Each tool on a robot tool changer carries an electronic tag, and this part holds it beside the tool plate. The plate's flat edge is 82 mm wide and 38 mm high, and may be tapped. Take x along the flat from its middle, y outward from it, and heights from the mating face.

The tag is sold as 40 × 28 × 6 mm, but is 39.4 mm wide. It has two M3 screw holes, 33 mm apart and 12 mm from the long edge that faces outward. It is read by an 18 mm head at x = -17, y = 15, whose face comes down to 2 mm below the mating face. The tag must come close to the head without touching it.

A flat switch at x = 11, y = 3 to 8, looks down from 0.5 mm above the mating face. It must find metal within 3 mm, and it sees aluminium as well as steel. The block may not touch the robot's half, nor pass the plate's back, where the tool is bolted. Parked tools get knocked.

Two sensors look at this block from above and want different things: one needs room for a tag, the other plain metal. The top is therefore stepped.

From x = -39 to 1 it is milled down to 8.5 mm below the mating face. The 6 mm tag then ends at 2.5 mm, which leaves 0.5 mm to the reading head. The rest of the top stays 0.3 mm below the mating face, clear of the robot's half and 0.8 mm from the switch.

The block is 78 × 30 × 37.7 mm of 6061, solid enough for knocks, and it ends level with the plate's back. The step runs right through from back to front and is open at one end, so a plain cutter makes it in one pass.

Four M4 screws go through into the flat, below the step, with their heads sunk 6 mm out of harm's way. Their 4.5 mm holes would let the block sit 0.25 mm past the plate's back, so plate and block stand back down on a flat surface while the screws are tightened. Two M3 threads hold the tag. Black anodising protects the surface.

The model, in build123d:

```python
"""Tag block."""

from build123d import *

MASTER, TOOL = 1, -1
PITCH = {3: 0.5, 4: 0.7, 6: 1, 10: 1.5}
CLEARANCE = {3: 3.4, 4: 4.5, 5: 5.5, 6: 6.6, 10: 11}
COUNTERBORE = {4: 8, 6: 11, 10: 18}
SET_BACK = 0.3  # the block stays this far behind the mating plane, so that only the two plates bear
THICK = {MASTER: 48, TOOL: 38}
BLOCK_W, BLOCK_T = 78, 30
BLOCK_SCREW_X, BLOCK_SINK = 33, 6
BLOCK_SCREW_Z = {MASTER: (6, 42), TOOL: (-22, -32)}
TAG_W = 40
TAG_T = 6
TAG_TOP = -2.5
TAG_SCREW_X = 16.5
TAG_SCREW_Y = 18
TAG_X, TAG_THREAD = TAG_W / 2 - BLOCK_W / 2, 6
BLOCK_SCREWS = {s: [(k * BLOCK_SCREW_X, z) for k in (-1, 1) for z in BLOCK_SCREW_Z[s]] for s in THICK}
TAG_SCREWS = [(TAG_X + k * TAG_SCREW_X, TAG_SCREW_Y) for k in (-1, 1)]


def level(z, out):
    """A face at height z that looks up (1) or down (-1)."""
    return Plane((0, 0, z), x_dir=(1, 0, 0), z_dir=(0, 0, out))


def on(plane, points):
    return Locations(*[plane * Pos(*point) for point in points])


def sunk(d, depth):
    Cylinder(d / 2, depth, align=(Align.CENTER, Align.CENTER, Align.MAX), mode=Mode.SUBTRACT)


def tapped(d, depth):
    """A blind metric thread, drilled three pitches deeper."""
    sunk(d, depth)
    sunk(round(d - PITCH[d], 1), depth + 3 * PITCH[d])


BLOCK_FRONT = Plane((0, BLOCK_T, 0), x_dir=(-1, 0, 0), z_dir=(0, 1, 0))


def block(side):
    with BuildPart() as part:
        with Locations((0, BLOCK_T / 2, side * (THICK[side] + SET_BACK) / 2)):
            Box(BLOCK_W, BLOCK_T, THICK[side] - SET_BACK)
        with on(BLOCK_FRONT, BLOCK_SCREWS[side]):
            sunk(CLEARANCE[4], BLOCK_T)
            sunk(COUNTERBORE[4], BLOCK_SINK)
    return part.part


with BuildPart() as part:
    add(block(TOOL))
    with Locations((TAG_X, BLOCK_T / 2, 0)):
        Box(TAG_W, BLOCK_T, 2 * (TAG_T - TAG_TOP), mode=Mode.SUBTRACT)
    with on(level(TAG_TOP - TAG_T, 1), TAG_SCREWS):
        tapped(3, TAG_THREAD)

result = part.part
```
